At the rear end of a rotary table's hollow spindle, this part pinches a pack of clamp discs onto the spindle and gives the rear 150 × 170 × 12 lip seal its running surface. From the pack's rear face, a 107.98 mm spindle pilot projects 4 mm, the seal's lip runs at 20 to 21 mm and its outer face stands at 30 mm; the casing round the part has a 153 mm bore. Eighteen M8 threads on a 126 mm circle lie in the spindle, 6.4 mm below the pack's face. The discs bring 2,450 Nm to the spindle by friction, the 101 mm through bore must stay open for bar, and the seal goes on last, from the rear. It turns at up to 33 rpm, with oil inside and coolant outside; make 50 a year.

Clamping the pack and carrying the seal both need a round, stiff ring, so one C45 turning does both: 150 mm outside, 30 mm long. At 33 rpm the lip rubs at only 0.26 m/s, but the coolant brings grit to it, which would wear a groove in soft C45. So the seal's track must be induction-hardened to 55 HRC, then plunge-ground to Ra 0.2 to 0.8. A 1.5 mm chamfer at the rear leads the seal on.

The front is bored 108 mm for 4.5 mm. That centres it on the pilot with 0.5 mm to spare in depth, so the ring bears on the discs and not on the pilot's end. Behind, the bore is 101, level with the spindle's.

Friction must carry 2,450 / 0.063 = 38.9 kN; at a coefficient of 0.12, since sealant keeps the oil out of these joints, that asks 18 kN of each of the 18 screws. They must be of class 12.9, which gives about 30 kN at 40 Nm; class 8.8 ends near 18 kN and leaves nothing for uneven tightening. Their heads sink 19 mm, so a 30 mm screw still grips 12.6 mm of thread. The 14 mm counterbores leave 5 mm of wall under the seal's track.

CAD program (build123d, mm):

```python
"""Disc ring. Z is the spindle's axis and points to the rear; the pack's rear face lies at z = 94.5."""

from math import cos, radians, sin
from build123d import *

NZ = (0, 0, -1)
STANDING = (Align.CENTER, Align.CENTER, Align.MIN)


def circle_of(count, diameter, z, start=0.0):
    """Evenly spaced places on a bolt circle about Z."""
    angles = [radians(start + 360 * k / count) for k in range(count)]
    return [(diameter / 2 * cos(a), diameter / 2 * sin(a), z) for a in angles]


CLEARANCE = {3: 3.4, 4: 4.5, 5: 5.5, 6: 6.6, 8: 9, 10: 11, 12: 13.5, 16: 17.5}
COUNTERBORE = {4: 8, 5: 10, 6: 11, 8: 14, 10: 17.5, 12: 20, 16: 26}
HEAD_SINK = {d: d + 1 for d in COUNTERBORE}  # a cap screw's head lies 1 under the face
THROUGH_BORE = 101
SPINDLE_D = 150
PILOT_D = 108
CLAMP_WALL = 90
DISC_PAIRS = 3
DISC_T = 0.8
DISC_GAP = 0.1
SPACER_T = DISC_T + 2 * DISC_GAP
DISC_PITCH = DISC_T + SPACER_T
DISC_STATIONS = [CLAMP_WALL + k * DISC_PITCH for k in range(DISC_PAIRS)]
DISC_RING_FRONT = DISC_STATIONS[-1] + DISC_GAP + DISC_T
CASING_BACK = 124.5
DISC_SCREWS, DISC_SCREW_SINK = circle_of(18, 126, CASING_BACK), 19


def towards(place, way, depth=0.0):
    """A place whose Z points along way, depth further on."""
    return Plane(Vector(place) + Vector(way) * depth, z_dir=way).location


def half_section(*corners):
    """Half the section of a turned piece, from corners (diameter, z) or (diameter, z, chamfer)."""
    with BuildSketch(Plane.XZ) as section:
        Polygon(*[(c[0] / 2, c[1]) for c in corners], align=None)
        for d, z, size in (c for c in corners if len(c) == 3):
            chamfer(section.vertices().sort_by_distance((d / 2, z, 0))[0], size)
    return section.sketch


def holes(places, way, *steps):
    """Holes from places along way; each step is (diameter, depth)."""
    with Locations(*[towards(p, way) for p in places]):
        for d, depth in steps:
            Cylinder(d / 2, depth, align=STANDING, mode=Mode.SUBTRACT)


def counterbored(places, way, d, through, sink=None):
    holes(places, way, (CLEARANCE[d], through), (COUNTERBORE[d], sink or HEAD_SINK[d]))


with BuildPart() as ring:
    revolve(half_section((PILOT_D, DISC_RING_FRONT, 0.5), (SPINDLE_D, DISC_RING_FRONT, 0.5), (SPINDLE_D, CASING_BACK, 1.5),
                         (THROUGH_BORE, CASING_BACK, 1), (THROUGH_BORE, DISC_RING_FRONT + 4.5), (PILOT_D, DISC_RING_FRONT + 4.5)),
            Axis.Z)
    counterbored(DISC_SCREWS, NZ, 8, CASING_BACK - DISC_RING_FRONT, DISC_SCREW_SINK)

result = ring.part
```
